A folding push handle turns on two upright brackets, one on each side of a sweeper's steel rear deck. Take the pivot axis as datum.

The deck's top face is 69 mm below it; the deck is 3 mm thick and can be slotted. A steel hub, 22 mm in diameter and 13 long, sits on the axis and is welded in. The plastic cover's inside is only 13 mm above the axis. The cover carries two 8 × 4 mm magnets, 16 mm before and behind the axis, which must land on steel. An M3 set screw secures it, 16.5 forward and 6 below.

With the handle raised, a lever on its shaft lands on a 12 mm pin, 23.1 forward and 25.2 below the axis. The lever runs from 2.5 to 12.5 mm inboard of the bracket. A jerk on the handle loads the pin with 1.6 kN. Quantity: 800 a year.

The pin decides the thickness. It sticks out of the bracket and is loaded about 7 mm from the face, which tries to lever it out of its seat. In 8 mm plate the edge pressure is about 160 MPa, below the 235 MPa yield of mild steel. A 3 mm plate would be crushed.

There is no height for a closed eye above the hub, so the hub lies in a U-shaped slot 22.2 mm wide, open at the top. The two prongs, 10.9 mm wide, end 9 mm above the axis, and their top faces take the cover's magnets.

The plate widens from 44 to 72 mm at its foot, and on the front side it stays wide up to the pin. A 24 mm tab locates it in the deck for welding.

The outline is laser-cut. The pin's seat is reamed after welding, for a press fit, and the M3 hole is tapped then too.

The part in OpenSCAD (millimetres):

```openscad
// Pivot bracket. Drawn flat about the handle's axis: x runs to the rear, y up, z through the plate.

$fn = 96;

COVER_SCREW = [634.5, 171, 260];
PLATE = 3;
DECK_PLATE_Z = 194;
TAB = 24;
TAB_PLAY = 0.2;
PIVOT_X = 651;
PIVOT_Z = 266;
EYE_D = 22;
BRACKET_T = 8;
LEVER_ANGLE = -112;
LEVER_FLANK = 6;
STOP_RUN = 32;
STOP_PIN = [12, 20];
BRACKET_HALF = 22;
BRACKET_FOOT = 36;
BRACKET_TOP = 275;
METAL_GRIP = 0.02;

function polar(radius, degrees, from = [0, 0]) = from + radius * [cos(degrees), sin(degrees)];

function unit(v) = v / norm(v);

// The points of one corner p, rounded by r between the directions back and on.
function corner(p, r, back, on) =
    let (
        half = acos(back * on) / 2,
        leg = r / tan(half),
        centre = p + unit(back + on) * r / sin(half),
        start = p + back * leg - centre,
        end = p + on * leg - centre,
        a = atan2(start[1], start[0]),
        sweep = (atan2(end[1], end[0]) - a + 540) % 360 - 180,
        steps = ceil($fn * abs(sweep) / 360)
    )
    [for (i = [0 : steps]) polar(r, a + sweep * i / steps, centre)];

// An outline from corners [x, y] or [x, y, radius].
module rounded(corners) {
    n = len(corners);
    spots = [for (c = corners) [c[0], c[1]]];
    polygon([
        for (k = [0 : n - 1])
            let (p = spots[k])
            each len(corners[k]) > 2
                ? corner(p, corners[k][2], unit(spots[(k + n - 1) % n] - p), unit(spots[(k + 1) % n] - p))
                : [p]
    ]);
}

// Round holes, to be cut from a sketch.
module punch(d, spots) {
    for (s = spots) translate(s) circle(d = d);
}

// Tabs on a sketch.
module tabs(spots, length, width) {
    for (s = spots) translate(s) square([length, width], center = true);
}

DECK_PLATE_TOP = DECK_PLATE_Z + PLATE;
STOP_AT = polar(-LEVER_FLANK - STOP_PIN[0] / 2, LEVER_ANGLE + 90, polar(STOP_RUN, LEVER_ANGLE));  // x and y from the handle's axis

foot = DECK_PLATE_TOP - PIVOT_Z;
top = BRACKET_TOP - PIVOT_Z;
shoulder = STOP_AT[1] + STOP_PIN[0];

linear_extrude(height = BRACKET_T)
difference() {
    union() {
        rounded([[-BRACKET_FOOT, foot], [BRACKET_FOOT, foot], [BRACKET_HALF, foot + 24, 20], [BRACKET_HALF, top, 2],
                 [-BRACKET_HALF, top, 2], [-BRACKET_HALF, shoulder], [-BRACKET_FOOT, shoulder - 5, 8]]);
        tabs([[0, foot]], TAB, 2 * PLATE);
    }
    hull() punch(EYE_D + TAB_PLAY, [[0, 0], [0, 2 * top]]);
    punch(STOP_PIN[0] - METAL_GRIP, [STOP_AT]);
    punch(3, [[COVER_SCREW[0] - PIVOT_X, COVER_SCREW[2] - PIVOT_Z]]);  // M3
}
```
